People standing beside a motor-driven valve must be able to see whether it is open or shut. This indicator turns with a small shaft under a round window in the cover.

Heights are from the fixed metal strip that the shaft passes through:
- Shaft: 4.97 mm diameter, ending at 5.5; above 1.5 it has a flat 1.8 mm from the axis.
- Cover: its underside is at 10.3, with a 28 mm opening centred on the shaft, which flares to 28.5 mm at the underside. Four bosses hang from it to 4.3, their near sides 19 mm from the axis. It has no marks for open and shut.
- Two screw heads rise to 3.0 and come within 30 mm of the axis.
- It turns 137° between open and shut, with no load but its own weight.
- The works below should not show through the window.
- Dry, -28 to 60 °C; 2,000 a year.

A disc 32 mm across is 4 mm larger than the opening, so it hides everything below from someone looking straight down. But from beside the valve, more than about 30° off that line, a sliver of the works shows past its rim. The disc is therefore 36 mm across, which hides them to about 50° and clears the cover's bosses by 1 mm. Beyond 50° a sliver still shows, and the bosses leave no room for a wider disc.

On the disc stands an arrow about 19 mm long, raised 0.8 mm. In the disc's own colour it is hard to make out, so its top is hot-stamped black. It points the way the shaft's flat faces. Its two end positions are 137° apart, but the arrow alone does not say which is which. The cover's designer is therefore asked for the words OPEN and SHUT, in black letters 6 mm high just outside the window's frame, where the arrow points at each end. Seen from above, OPEN is 137° counter-clockwise from SHUT. Until the cover has these marks, the dial does not tell a passer-by whether the valve is open or shut.

Underneath, a 9 mm hub has a blind hole 4 mm deep, shaped to the shaft with its flat but 0.1 mm tighter. It pushes on, grips and cannot be fitted the wrong way round. The foot of the flat sets the dial 1.5 mm above the strip, and the arrow's top then stays 2 mm below the cover.

Disc, arrow and hub in one piece make this a moulding. Acetal is springy enough for the push fit. The disc is 2 mm thick, as is the hub's wall, and the gate sits at the rim, hidden by the cover.

CAD program (build123d, mm):

```python
"""Dial. Z = 0 is the underside of the hub, 1.5 mm above the metal strip."""

from build123d import *

CUT = Mode.SUBTRACT
DRAFT = 0.6
PIVOT_HOLE = 5
PIVOT_FLAT = 1.8
PIVOT_D = PIVOT_HOLE - 0.03
GRIP = 0.1
DIAL_H = 6


def level(z):
    return Plane.XY.offset(z)


def turned(outside, inside=()):
    """A round solid from its outside and its bore, each as (diameter, z) from the bottom up."""
    inside = inside or [(0, outside[0][1]), (0, outside[-1][1])]
    with BuildPart() as part:
        with BuildSketch(Plane.XZ):
            Polygon(*[(d / 2, z) for d, z in [*outside, *reversed(inside)]], align=None)
        revolve(axis=Axis.Z)
    return part.part


def drafted(outline, face, height, draft=DRAFT, mode=Mode.ADD):
    """Extrudes an outline from a face; it narrows on its way by the draft."""
    prism = Solid.extrude(outline.face(), (0, 0, abs(height)))
    if draft:
        prism = prism.draft(prism.faces().filter_by(Axis.Z, reverse=True), Plane.XY, draft)
    add(face * (prism if height > 0 else prism.mirror(Plane.XY)), mode=mode)


def rounded(points, r):
    with BuildSketch() as sketch:
        Polygon(*points, align=None)
        fillet(sketch.vertices(), r)
    return sketch.sketch


def flatted(d, *flats):
    """A circle with flats at these distances along X."""
    with BuildSketch() as sketch:
        Circle(d / 2)
        with Locations(*[(x + (d if x > 0 else -d) / 2, 0) for x in flats]):
            Rectangle(d, d, mode=CUT)
    return sketch.sketch


def pivot_hole(height):
    """A moulded hole on a pivot: the flat drives, and the neighbours keep the piece from coming off."""
    extrude(flatted(PIVOT_D - GRIP, PIVOT_FLAT), height, mode=CUT)


with BuildPart() as part:
    add(turned([(9, 0), (9.3, DIAL_H - 2), (36, DIAL_H - 2), (35.8, DIAL_H)]))  # wide enough to hide the works from a slant
    drafted(rounded([(13, 0), (-9, 4), (-9, -4)], 0.6), level(DIAL_H), 0.8, 5)  # the arrow; its top is hot-stamped black
    pivot_hole(DIAL_H - 2)

result = part.part
```
